Seal a 5.95 mm chromed valve stem that turns and slides 4 mm by hand, with vacuum on one side and room air on the other. The seal sits in a 10 mm bore between two flat steel rings, which leave gaps of at most 0.075 mm a side. A nut squeezes the rings together with 2 kN and can be tightened later. The bore has room for a seal up to 4 mm high. Clean dry gas, -20 to 150 °C in use and bakes at 150 °C; 2,000 a year.

PTFE stands the bake, slides on chrome with little friction and spreads under load, so one plain ring can seal on both diameters.

The ring is cut slightly tight: 10.08 mm outside for the 10 mm bore, and 5.87 mm inside for the 5.95 mm shank. It therefore touches both walls before the nut is tightened. In place, 2 kN over about 50 mm² gives 40 MPa, which presses it outward and inward. The height is 3 mm, within the 4 mm available.

Only the lower outside edge has a chamfer, 0.2 mm, to start it into the bore. Everything else stays square against the steel rings. Both sealing diameters are turned in one chucking and the ring is then sliced off the rod.

PTFE relaxes when hot. I accept that, because the nut can be taken up after a bake.

CAD program (FreeCAD, mm):

```python
"""Packing."""

import FreeCAD as App
import Part
from FreeCAD import Vector

EDGE = 0.2  # broken edges
PACKING_D = 10
SHANK_HOLE, PLAY = 6, 0.05
SHANK_D = SHANK_HOLE - PLAY
PACKING_H, PACKING_GRIP = 3, 0.08  # as fitted; 4 N m on the nut gives 2 kN, more than the fully open stem pushes up on the lower steel ring

outside = PACKING_D + PACKING_GRIP
bore = SHANK_D - PACKING_GRIP

body = Part.makeCylinder(outside / 2, PACKING_H)
lower_rim = [e for e in body.Edges if abs(e.CenterOfMass.z) < 0.001]
body = body.makeChamfer(EDGE, lower_rim)

result = body.cut(Part.makeCylinder(bore / 2, PACKING_H + 2, Vector(0, 0, -1)))
Part.show(result)
```
